- The turning tool flange of a welding robot's wrist. A torch cable and its rotary connector pass through the middle and need 50 mm clear.
- Datum: the tool face, z = 0, with z negative into the wrist.
- Tool: 50 mm spigot, six M4 screws on a 63 mm circle from 0°, and a 4 mm locating pin on that circle at 90°.
- Crossed roller bearing 70 x 86 x 8 at z = -40 to -32; its inner ring turns with the flange.
- Shaft seal for 75 mm at z = -30 to -26. The wrist's opening is 77 mm.
- Driving gear behind: it has a 70 mm recess from z = -44.2 to -40, bears on the bearing's ring, and takes six M4 screws on a 60 mm circle.
- A pointed feeler at z = -22, 315°, must find the zero position.
- 28 N m turning and 73 N m bending at peak.
- 400 a year.

Small threads, a bearing seat and a seal surface on one thin ring call for steel. I use pre-hardened 42CrMo4 hollow bar: it is turned and drilled from both faces, needs no hardening afterwards, and is nickel plated.

The bore is 50 mm throughout. The 70 mm journal is 12 mm long: 8 mm carry the bearing and the last 4 mm centre the gear. The step up to 75 mm is a shoulder, so the gear's screws clamp the bearing ring against it. The 75 mm land then serves the seal and clears the opening by 1 mm all round.

The journal's wall is 10 mm, with the M4 threads in its middle. At 28 N m each of the six screws has to hold 28 / 0.030 / 6 = 156 N by friction, which is little for M4.

A 4 mm, 90° countersink in the land is the zero notch for the feeler.

CAD program (CadQuery, mm):

```python
"""Hollow flange. Here z = 0 is the wrist's bending axis; the tool face, the brief's z = 0, lies at z = HAND = 200."""

import math
import cadquery as cq

HAND = 200
PASSAGE = 50  # clear bore for the torch cable and its connector
CHAMFER = 0.5
SEAT = 0.012  # a k5 journal's oversize in its bearing
PITCH = {4: 0.7}
FLANGE_BEARING_BORE, FLANGE_BEARING_WIDTH = 70, 8


def spun(points):
    """The half section (radius, height) revolved about Z."""
    return cq.Workplane("XZ").polyline(points).close().revolve(360, (0, 0, 0), (0, 1, 0))


def drill_point(d):
    return d / 2 / math.tan(math.radians(70))


def tapped(m, depth):
    """The room that a tapped hole takes out, below z = 0."""
    small, deep = round(m - PITCH[m] + 0.01, 1), depth + 2 * PITCH[m]
    return spun([(0, 0), (m / 2, 0), (m / 2, -depth), (small / 2, -depth), (small / 2, -deep), (0, -deep - drill_point(small))])


def reamed(d, depth):
    return spun([(0, 0), (d / 2, 0), (d / 2, -depth), (0, -depth - drill_point(d))])


def zero_notch(d=4, depth=2, pilot=1.5):
    """The notch that a feeler drops into at the zero position: a countersink of 90 degrees, over a pilot hole."""
    return spun([(0, 0), (d / 2, 0), (pilot / 2, pilot / 2 - d / 2), (pilot / 2, -depth), (0, -depth - drill_point(pilot))])


def placed(places, room):
    """The room, repeated at each point of a workplane."""
    return places.eachpoint(lambda loc: room.val().moved(loc), useLocalCoordinates=True)


SEAL_BORE = 75
FLANGE_SEAT_Y = 160
FLANGE_ROOT = 156
RING_PCD = 60
TOOL_PCD = 63
NOTCH_Z = 178
NOTCH_ANGLE = math.radians(315)

journal = (FLANGE_BEARING_BORE + SEAT) / 2
shoulder = FLANGE_SEAT_Y + FLANGE_BEARING_WIDTH

# The turned piece, with a lead-in chamfer on each square edge
piece = (
    spun([
        (PASSAGE / 2, FLANGE_ROOT),
        (journal, FLANGE_ROOT),
        (journal, shoulder),
        (SEAL_BORE / 2, shoulder),
        (SEAL_BORE / 2, HAND),
        (PASSAGE / 2, HAND),
    ])
    .edges("%CIRCLE")
    .filter(lambda e: abs(e.Center().z - shoulder) > 1 or e.radius() > journal + 1)
    .chamfer(CHAMFER)
)

root_face = cq.Workplane(cq.Plane((0, 0, FLANGE_ROOT), (1, 0, 0), (0, 0, -1)))
tool_face = cq.Workplane("XY", origin=(0, 0, HAND))
notch_way = cq.Vector(math.cos(NOTCH_ANGLE), math.sin(NOTCH_ANGLE), 0)
notch_face = cq.Workplane(cq.Plane(notch_way * (SEAL_BORE / 2) + cq.Vector(0, 0, NOTCH_Z), (0, 0, 1), notch_way))

result = (
    piece
    .cut(placed(root_face.polarArray(RING_PCD / 2, 0, 360, 6), tapped(4, 11)))
    .cut(placed(tool_face.polarArray(TOOL_PCD / 2, 0, 360, 6), tapped(4, 9)))
    .cut(placed(tool_face.pushPoints([(0, TOOL_PCD / 2)]), reamed(4, 6)))
    .cut(placed(notch_face.pushPoints([(0, 0)]), zero_notch()))
)
```
